- Five of these carry a fruit conveyor. Each crosses between the upper and the lower run of its rollers.
- Datum: the bearer's axis, level with the conveyor's end shafts.
- Rollers pass 120 mm above and 120 mm below the axis. ISO 13854 asks for 100 mm of room for a hand.
- Two upright square tubes, 35 mm wide, stand under it with their centres 559.5 mm apart.
- Two side plates rest on it, 118 mm in from one upright's centre and 37 mm in from the other's.
- Load: about 300 N from each plate.
- Juice and wash water drip on it.
- 75 a year.

The hand's room leaves at most 2 × (120 − 100) = 40 mm of height. A 35 mm square tube fits, leaves 103 mm to the rollers, and matches the uprights, so their faces are flush for welding.

The load is small. The plate that stands 118 mm from its upright causes the largest moment, 257 N × 118 mm = 30 Nm, and with a 2 mm wall the tube sees about 11 MPa.

It is 304, sawn square to 594.5 mm: the uprights' spacing plus one tube width, so that each end lies flush with the outside of its upright. It has no holes, because the plates simply sit on its flat top and are welded there. The open ends are to be capped to keep juice out.

The part in CadQuery (millimetres):

```python
"""Stand bearer."""

import cadquery as cq

SIDE_T = 4.76
SPAN = 400  # between the conveyor's two side plates
LEG = 35
LEG_WALL = 2
SPOOL_Y = 300
STAND = 60
STAND_FRONT = -20
OUTSIDE = SPAN / 2 + SIDE_T
STAND_Y = (STAND_FRONT, SPOOL_Y + OUTSIDE + SIDE_T + STAND / 2)

BEARER_L = STAND_Y[1] - STAND_Y[0] + LEG
width = LEG
wall = LEG_WALL
r = LEG_WALL + 1
length = BEARER_L

bore = (
    cq.Workplane("YZ")
    .rect(width - 2 * wall, width - 2 * wall)
    .extrude(length / 2, both=True)
    .edges("|X")
    .fillet(r - wall)
)

result = (
    cq.Workplane("YZ")
    .rect(width, width)
    .extrude(length / 2, both=True)
    .edges("|X")
    .fillet(r)
    .cut(bore)
)
```
